We need the still housing of a vacuum rotary feedthrough, 300 a year, under 90 g. Heights count from where its two port axes cross. A 24.4 mm shaft, 24.9 at the seals and 25 at its upper end, turns inside and lets 60 m³/h of air into it. The hose fitting has an M25x1.5 stub, a 26 mm shoulder, a 1.5 mm O-ring and a 32 mm collar seated 27.5 mm from the axis. A G1/8 plug sits 90° clockwise from it, seen from above.

55 mm end covers lie at +22.7 and -23.3. Their 34.9 mm hubs centre in the housing; the upper cover's 52 mm step rests at +20.9. Each has four 3 mm thread-forming screws on a 46 mm circle, the first 25° anticlockwise from the hose, seen from above. From +18.7 and -19.6 inward sit seals: flange 34.7 x 1.5 mm, body 27.2 mm, 3.4 mm overall, 1.5 mm O-ring. At 45° on that circle a 2.5 mm key passes, and 7 mm screw heads sink to +17.4. Pressure: -0.98 to +3 bar.

The weight limit picks the material. The body comes to about 55 cm³: 78 g in acetal, 149 g in aluminium. At 300 a year I turn it from bar.

The hose collar needs a flat wider than a 55 mm round offers. I turn a 65 mm band round the middle and mill it away to a 34 mm square pad, with flanks running tangentially into the round.

The 38 mm chamber leaves 6.8 mm beside the shaft over 28.3 mm of height, 385 mm² on both sides together. It also leaves 7.3 mm of wall for the hose thread and 7.6 mm for the G1/8.

Both ends have a 35 mm pocket for hub and seal flange, then a 29.6 mm O-ring gland that squeezes the cord by 20%. The 2.4 mm pilot holes let the cover screws form their own threads. The top face stops at +22.6, 0.1 mm short of the upper cover's rim, so that this cover rests on its step alone.

Four 4 mm ways pass the key. The 7.4 mm wells above them leave 0.8 mm to the outside, the thinnest wall in the piece.

The part in FreeCAD (millimetres):

```python
"""Sleeve. Origin where the two ports' axes cross; the barb's port faces +X, the plug's -Y."""

import math
import FreeCAD as App
import Part
from FreeCAD import Vector

BODY_D = 55
LENGTH = 83.5
PORT_Z = 53  # sizes with Z in their names count from 53 under the origin
RUNNING_GAP = 0.5  # under the disc that turns above the upper cover; tolerances take 0.3 at most, and the sleeve grows away from it
EDGE = 0.3
LEAD_IN = 0.5
DRILL_POINT = 140
GROOVE_W, GROOVE_DEPTH = 2, 1.2  # 20% squeeze
BEARING_W = 4
WAVE_H = 1.6
RING_T = 10.5
RING_Z = 14.8  # underside of a locking ring on the shaft, below the lower cover
RING_LIFT, RING_GAP = 0.6, 0.6  # the ring's travel up, and what is then left under the lower cover
TOP_DISC_T = 6.5
TOP_DISC_Z = LENGTH - TOP_DISC_T
BOLT_CIRCLE = 46
SCREWS = 4
SCREW_L = 10
SCREW_OUT = 7.7
LOW_HEAD_H = 2.8
HEAD_BORE, HEAD_DEPTH = 7.4, TOP_DISC_T + SCREW_OUT - SCREW_L
BOSS_H = 1.3
SHAFT_TOP = TOP_DISC_Z - BOSS_H
UPPER_BEARING_Z = SHAFT_TOP - BEARING_W
KEY_WAY_D, KEY_WAY_ANGLE = 4, 45  # four ways through the housing; as the shaft is turned, a key reaches each screw of the disc above
WELL_D, WELL_SPARE = HEAD_BORE, 0.3  # a well over each key way takes the screw's head until its tip is inside the disc above, so each goes in and out by itself
WELL_Z = TOP_DISC_Z + HEAD_DEPTH - LOW_HEAD_H - SCREW_OUT - WELL_SPARE
END_POCKET_D = 35
END_LIP = 0.8
END_SCREW_ANGLE = 25
END_PILOT_D, END_PILOT_DEPTH = 2.4, 8.4
LOWER_DISC_Z = RING_Z + RING_T + RING_LIFT + RING_GAP
LOWER_DISC_T = 3.2
LOWER_BEARING_Z = LOWER_DISC_Z + LEAD_IN
SPRING_SEAT_Z = LOWER_BEARING_Z + BEARING_W + WAVE_H
LOWER_SEAL_Z = SPRING_SEAT_Z + END_LIP
WASHER_TOP = TOP_DISC_Z - RUNNING_GAP
WASHER_T, WASHER_SEAM = 0.8, 0.1
WASHER_BODY_D, WASHER_BODY_T, WASHER_BODY_PLAY = 52, 2.6, 0.3
SLEEVE_Z0 = LOWER_DISC_Z + LOWER_DISC_T
SLEEVE_Z1 = WASHER_TOP - WASHER_T - WASHER_SEAM
RECESS_Z = WASHER_TOP - WASHER_BODY_T
PAD, BAND_D, BAND_ROUND, BAND_ROOT = 34, 65, 4, 0.8  # the square pad is what stays of a turned band
LAND_D, LAND_W = 25.6, 1.5
CHAMBER_D = 38  # 385 mm2 round the shaft
BARB_THREAD = 25
BARB_GLAND_D = 30
PLUG_THREAD = 9.728
SPOT_FACE_D, SPOT_FACE_DEPTH = 15, 0.9  # ISO 1179-1, narrow
PORT_FACE_R = BODY_D / 2 - SPOT_FACE_DEPTH
SEAL_FLANGE_T = 1.5
SEAL_D = 27.2
GLAND_D = SEAL_D + 2 * GROOVE_DEPTH
SEAL_ROOM = SEAL_FLANGE_T + GROOVE_W + LAND_W
CHAMBER_Z0, CHAMBER_Z1 = LOWER_SEAL_Z + SEAL_ROOM, UPPER_BEARING_Z - SEAL_ROOM
ORIGIN = Vector(0, 0, 0)
X, Z = Vector(1, 0, 0), Vector(0, 0, 1)


def half_section(outline):
    """The half section of a turned piece, from its corners as (diameter, z)."""
    points = [Vector(d / 2, 0, z) for d, z in outline]
    return Part.Face(Part.makePolygon(points + points[:1]))


def drill_point(d):
    return d / 2 / math.tan(math.radians(DRILL_POINT / 2))


def on_bolt_circle(start, z):
    angles = [math.radians(start + i * 360 / SCREWS) for i in range(SCREWS)]
    return [Vector(BOLT_CIRCLE / 2 * math.cos(a), BOLT_CIRCLE / 2 * math.sin(a), z) for a in angles]


def key_ways(z):
    return on_bolt_circle(KEY_WAY_ANGLE, z)


def end_screws(z):
    return on_bolt_circle(END_SCREW_ANGLE, z)


def sleeve_bore(face, seal):
    """One end of the sleeve's bore, from a face inward: pocket for hub and seal flange, O-ring gland, land."""
    inward = math.copysign(1, seal - face)
    flange = seal + inward * SEAL_FLANGE_T
    gland = flange + inward * GROOVE_W
    return [(END_POCKET_D + 2 * LEAD_IN, face), (END_POCKET_D, face + inward * LEAD_IN), (END_POCKET_D, flange),
            (GLAND_D + 2 * EDGE, flange), (GLAND_D, flange + inward * EDGE), (GLAND_D, gland), (LAND_D, gland)]


SLEEVE_TOP, SLEEVE_BOTTOM = SLEEVE_Z1 - PORT_Z, SLEEVE_Z0 - PORT_Z
RECESS_D = WASHER_BODY_D + WASHER_BODY_PLAY
UPPER_BORE = [(RECESS_D + 2 * EDGE, SLEEVE_Z1), (RECESS_D, SLEEVE_Z1 - EDGE), (RECESS_D, RECESS_Z), *sleeve_bore(RECESS_Z, UPPER_BEARING_Z)]
LOWER_BORE = sleeve_bore(SLEEVE_Z0, LOWER_SEAL_Z)
FLANK_ANGLE = 2 * math.atan(PAD / BODY_D)  # where the pad's flanks leave the round, in radians

r = BODY_D / 2
flank = Vector(r * math.cos(FLANK_ANGLE), r * math.sin(FLANK_ANGLE), 0)


def line(*points):
    return Part.makePolygon([Vector(x, 0, z) for x, z in points]).Edges


def arc(*points):
    return [Part.Arc(*[Vector(x, 0, z) for x, z in points]).toShape()]


# half section of the blank, from the axis at the bottom round to the axis at the top
band_r, half = BAND_D / 2, PAD / 2
root_mid = BAND_ROOT * (1 - math.sqrt(0.5))
round_mid = BAND_ROUND * (1 - math.sqrt(0.5))
blank = Part.Face(Part.Wire([
    *line((0, SLEEVE_BOTTOM), (r - EDGE, SLEEVE_BOTTOM), (r, SLEEVE_BOTTOM + EDGE), (r, -half - BAND_ROOT)),
    *arc((r, -half - BAND_ROOT), (r + root_mid, -half - root_mid), (r + BAND_ROOT, -half)),
    *line((r + BAND_ROOT, -half), (band_r - BAND_ROUND, -half)),
    *arc((band_r - BAND_ROUND, -half), (band_r - round_mid, -half + round_mid), (band_r, -half + BAND_ROUND)),
    *line((band_r, -half + BAND_ROUND), (band_r, half - BAND_ROUND)),
    *arc((band_r, half - BAND_ROUND), (band_r - round_mid, half - round_mid), (band_r - BAND_ROUND, half)),
    *line((band_r - BAND_ROUND, half), (r + BAND_ROOT, half)),
    *arc((r + BAND_ROOT, half), (r + root_mid, half + root_mid), (r, half + BAND_ROOT)),
    *line((r, half + BAND_ROOT), (r, SLEEVE_TOP - EDGE), (r - EDGE, SLEEVE_TOP), (0, SLEEVE_TOP), (0, SLEEVE_BOTTOM)),
]))
sleeve = blank.revolve(ORIGIN, Z, 360)

# the round with the pad's three flats
corners = [Vector(flank.x, -flank.y, 0), Vector(r, -PAD / 2, 0), Vector(r, PAD / 2, 0), flank]
outline = Part.Wire(Part.makePolygon(corners).Edges + [Part.Arc(corners[-1], Vector(-r, 0, 0), corners[0]).toShape()])
outline.translate(Vector(0, 0, -LENGTH / 2))
envelope = Part.Face(outline).extrude(Vector(0, 0, LENGTH))
sleeve = sleeve.common([envelope], 1e-7)  # a tight tolerance, as the flats are tangent to the round

# bore, its seam turned to a key way
bore = half_section([(d, z - PORT_Z) for d, z in [(0, SLEEVE_Z1), *UPPER_BORE, *LOWER_BORE[::-1], (0, SLEEVE_Z0)]])
cuts = [bore.revolve(ORIGIN, Z, 360).rotated(ORIGIN, Z, KEY_WAY_ANGLE)]
cuts.append(Part.makeCylinder(CHAMBER_D / 2, CHAMBER_Z1 - CHAMBER_Z0, Vector(0, 0, CHAMBER_Z0 - PORT_Z)))

for p in key_ways(SLEEVE_BOTTOM):
    cuts.append(Part.makeCylinder(KEY_WAY_D / 2, SLEEVE_TOP - SLEEVE_BOTTOM, p))
for p in key_ways(WELL_Z - PORT_Z):
    cuts.append(Part.makeCylinder(WELL_D / 2, SLEEVE_Z1 - WELL_Z, p))

for face, way in ((RECESS_Z, -1), (SLEEVE_Z0, 1)):
    inward = Vector(0, 0, way)
    for p in end_screws(face - PORT_Z):
        cuts.append(Part.makeCylinder(END_PILOT_D / 2, END_PILOT_DEPTH, p, inward))
        cuts.append(Part.makeCone(END_PILOT_D / 2, 0, drill_point(END_PILOT_D), p + inward * END_PILOT_DEPTH, inward))

# barb's port
cuts += [
    Part.makeCylinder(BARB_GLAND_D / 2, GROOVE_DEPTH, Vector(r - GROOVE_DEPTH, 0, 0), X),
    Part.makeCylinder(BARB_THREAD / 2, r, ORIGIN, X),
    Part.makeCone(BARB_THREAD / 2 - EDGE, BARB_THREAD / 2 + EDGE, 2 * EDGE, Vector(r - GROOVE_DEPTH - 2 * EDGE, 0, 0), X),
]

# plug's port, drawn along Z and turned to -Y
for tool in (
    Part.makeCylinder(SPOT_FACE_D / 2, 2 * SPOT_FACE_DEPTH, Vector(0, 0, PORT_FACE_R)),
    Part.makeCylinder(PLUG_THREAD / 2, PORT_FACE_R),
    Part.makeCone(PLUG_THREAD / 2 - EDGE, PLUG_THREAD / 2 + EDGE, 2 * EDGE, Vector(0, 0, PORT_FACE_R - 2 * EDGE)),
):
    cuts.append(tool.rotated(ORIGIN, X, 90))

for tool in cuts:
    sleeve = sleeve.cut(tool)

result = sleeve.removeSplitter()
Part.show(result)
```
